Two flat struts carry a prosthetic forearm from its elbow, and this piece ties them together. The origin is on the elbow axis: X to the wrist, Y along the axis, Z to the crook of the arm.

- Struts: inner faces at Y = ±29, M3 screws at (X, Z) = (43.3, -18.2) and (79, -18).
- A tray bolts to the face X = 54 with M3 at (Y, Z) = (±20, -29). Beyond that face it fills Y = ±24.
- A pulley arm bolts to X = 40 with M3 at (±12, -26).
- A 1 mm cord crosses near Y = 0, from Z = -32.7 at X = 40 to -35.2 at X = 54.
- The outer shell is held by M3 screws from below at X = 47, Y = ±13, and meets this piece at Z = -42.
- A cover above limits the middle to Z = -21.

Lifting puts 18 N m about the elbow axis through the strut at +Y alone, as the other turns freely on a bearing; a jolt on the locked joint can reach 70. 60 a year.

The strut's two screws must act as a couple. At 36 mm apart, 18 N m is 500 N on each, and the locked 70 N m is 1.96 kN.

A solid block of that length would fill the tray's room. So the block is 14 mm thick, from X = 40 to 54, and a prong runs on along each strut to X = 83. The prongs are 12 mm high and 4.7 thick, which leaves 0.3 mm beside the tray and gives the far M3 nine turns of thread.

The top dips to Z = -21.5 in the middle, under the cover, and the sides slope in to a 34 mm foot at Z = -42, where the shell's screws enter. The cord passes a 12 mm hole with 1.7 mm to spare.

I chose 7075-T6 for the locked jolt on the prong at +Y: 1.96 kN at 25 mm from the block puts about 430 MPa on its 4.7 x 12 mm section. 7075-T6 yields at about 500; 6061-T6 yields at 276, and the prong would stay bent.

I mill outline and lengthwise holes from the back, then round the prongs from the tray's side. The edge threads follow from three sides.

CAD program (build123d, mm):

```python
"""Bridge, of aluminium 7075-T6."""

import math
from collections import namedtuple
from build123d import *

X = (1, 0, 0)
Z = (0, 0, 1)
Bore = namedtuple("Bore", "at along d depth fit blind sink head pitch", defaults=(None, False, 0, None, None))
PITCH = {1.6: 0.35, 2: 0.4, 2.5: 0.45, 3: 0.5, 4: 0.7, 5: 0.8}  # ISO 261 coarse
DRILL_POINT = 118
STRUT_Y = (29, 34)
BRIDGE_X, BRIDGE_FOOT, BRIDGE_SCREW = (40, 54), -42, (43.3, -18.2)
PRONG_END, PRONG_THICK, PRONG_Z, PRONG_SCREW = 83, 4.7, (-27, -15), (79, -18)  # a prong of the bridge runs along each strut, so that the strut's two screws stand far apart
BRIDGE = [(STRUT_Y[0], PRONG_Z[0]), (STRUT_Y[0], PRONG_Z[1]), (22, PRONG_Z[1], 1), (14.5, -21.5, 5), (-14.5, -21.5, 5), (-22, PRONG_Z[1], 1), (-STRUT_Y[0], PRONG_Z[1]), (-STRUT_Y[0], PRONG_Z[0]),
          (-17, BRIDGE_FOOT, 2), (17, BRIDGE_FOOT, 2)]
SHELL_SCREWS = [(47, -13), (47, 13)]
TRAY_SCREWS, ARM_SCREWS = [(-20, -29), (20, -29)], [(-12, -26), (12, -26)]
CORD_WAY_D, CORD_WAY_Z = 12, -31.5
BRIDGE_HOLES = [Bore((BRIDGE_X[0], 0, CORD_WAY_Z), X, CORD_WAY_D, 14), *(Bore((BRIDGE_X[0], *p), X, 3, 14, "tap") for p in TRAY_SCREWS + ARM_SCREWS),
                *(Bore((x, s * STRUT_Y[0], z), (0, -s, 0), 3, depth, "tap", blind) for (x, z), depth, blind in ((BRIDGE_SCREW, 6, True), (PRONG_SCREW, PRONG_THICK, False)) for s in (1, -1)),
                *(Bore((*p, BRIDGE_FOOT), Z, 3, 7, "tap", True) for p in SHELL_SCREWS)]


def rounded_path(points, closed):
    """Lines through (u, v), joined by tangent arcs at each (u, v, radius)."""
    spots, corners = [Vector(*p[:2]) for p in points], []
    for k, p in enumerate(points):
        here = spots[k]
        if len(p) < 3:
            corners.append([here])
            continue
        a, b = (spots[k - 1] - here).normalized(), (spots[(k + 1) % len(spots)] - here).normalized()
        half = math.acos(a.dot(b)) / 2
        corners.append([here + a * (p[2] / math.tan(half)), here + (a + b).normalized() * (p[2] / math.sin(half) - p[2]), here + b * (p[2] / math.tan(half))])
    edges = []
    for k, corner in enumerate(corners):
        if len(corner) == 3:
            edges.append(Edge.make_three_point_arc(*corner))
        if closed or k + 1 < len(corners):
            edges.append(Edge.make_line(corner[-1], corners[(k + 1) % len(corners)][0]))
    return edges


def facing_up(edges):
    face = Face(Wire(edges))
    return face if face.normal_at().Z > 0 else -face


def outline(points):
    return facing_up(rounded_path(points, True))


def across(x):
    """Sketch plane (y, z) at x; it extrudes toward +x."""
    return Plane.YZ.offset(x)


def window(u0, u1, v0, v1, r=0, mode=Mode.ADD):
    add(outline([(u, v, r) if r else (u, v) for u, v in ((u0, v0), (u1, v0), (u1, v1), (u0, v1))]), mode=mode)


def drilled_size(hole):
    """Diameter and full depth of the drill that starts a hole."""
    if hole.fit == "tap":
        pitch = hole.pitch or PITCH[hole.d]
        return hole.d - pitch, hole.depth + 2 * pitch * hole.blind
    return (round(hole.d - 0.2, 1) if hole.fit == "ream" else hole.d), hole.depth


def drill(holes):
    for hole in holes:
        mouth, (d, depth) = Plane(hole.at, z_dir=hole.along), drilled_size(hole)
        wall = [(hole.d / 2, 0), (hole.d / 2, hole.depth)]
        if hole.sink:
            wall[:1] = [(hole.sink / 2, 0), (hole.d / 2, (hole.sink - hole.d) / 2)]
        if hole.head:
            wall[:1] = [(hole.head[0] / 2, 0), (hole.head[0] / 2, hole.head[1]), (hole.d / 2, hole.head[1])]
        if depth > hole.depth:
            wall += [(d / 2, hole.depth), (d / 2, depth)]
        point = depth + hole.blind * d / 2 / math.tan(math.radians(DRILL_POINT / 2))
        revolve(mouth * (Plane.XZ * outline([(0, 0), *wall, (0, point)])), Axis(hole.at, hole.along), mode=Mode.SUBTRACT)


with BuildPart() as bridge:
    with BuildSketch(across(BRIDGE_X[0])):
        add(outline(BRIDGE))
    extrude(amount=BRIDGE_X[1] - BRIDGE_X[0])
    with BuildSketch(across(BRIDGE_X[1])):
        for s in (1, -1):
            window(s * (STRUT_Y[0] - PRONG_THICK), s * STRUT_Y[0], *PRONG_Z)
    extrude(amount=PRONG_END - BRIDGE_X[1])
    drill(BRIDGE_HOLES)

result = bridge.part
```
